At the tail of a ball screw, a polyurethane buffer, 25 mm outside with a 10.5 mm bore, catches the screw if it overruns. It needs an end plate on each side, free to turn and slide on the 9.95 mm steel tail. One end plate rests on the screw's 16 mm shoulder, the other on a 16 mm steel disc.

In an overrun, one of them meets a part turning at up to 2,500 rpm: either the ball nut's end, which is solid only outside 26.5 mm, or the floor of a 31 mm bore with a 17 mm hole in its middle. Both plates and the buffer are then carried round, and rub on the shoulder or the disc. The force reaches about 4.2 kN. The place is greased and can reach 95 °C. Two per actuator, so 2,000 a year.

The outside diameter is caught between two neighbours. It must reach past the 26.5 mm opening in the nut's end, yet turn inside a 31 mm bore. At 29 mm it has 1 mm of room all round, and overlaps the nut's rim by 0.95 mm inside its edge break. That ring is 82 mm², so 4.2 kN presses on it with 51 MPa. Bending between nut and buffer is the harder test: 4,200 × 4.35 / π over 19 × 3² / 6 is about 200 MPa. Cold-drawn CuSn8 with a proof stress of at least 260 MPa carries this mean stress. At the bore the stress is 9.5 / (5 × ln 2.9) = 1.8 times the mean, about 360 MPa, so a runaway at 4.2 kN makes the surface yield a little there; the whole section gives way only at a mean of 1.5 × 260 = 390 MPa. Cast or annealed bronze yields near 150 MPa, and would stay dished.

Phosphor bronze is chosen because the washer rubs on steel under load, with little more than a film of grease. It is turned from cold-drawn CuSn8 bar, and the bore is reamed to 10 mm, for 0.05 mm of play on the tail. The second side is then faced to 3 mm thickness. Both faces are alike and all edges are broken by 0.3 mm, so the same washer serves at either end of the buffer and can't go on the wrong way round.

The part in CadQuery (millimetres):

```python
"""Stop washer. Turns and slides on the screw's tail."""

import cadquery as cq

BREAK = 0.3
TAIL_D = 10
WASHER_D, WASHER_T = 29, 3

washer = (
    cq.Workplane("XY")
    .circle(WASHER_D / 2)
    .circle(TAIL_D / 2)
    .extrude(WASHER_T)
    .faces("<Z or >Z")
    .edges()
    .chamfer(BREAK)
)

result = washer
```
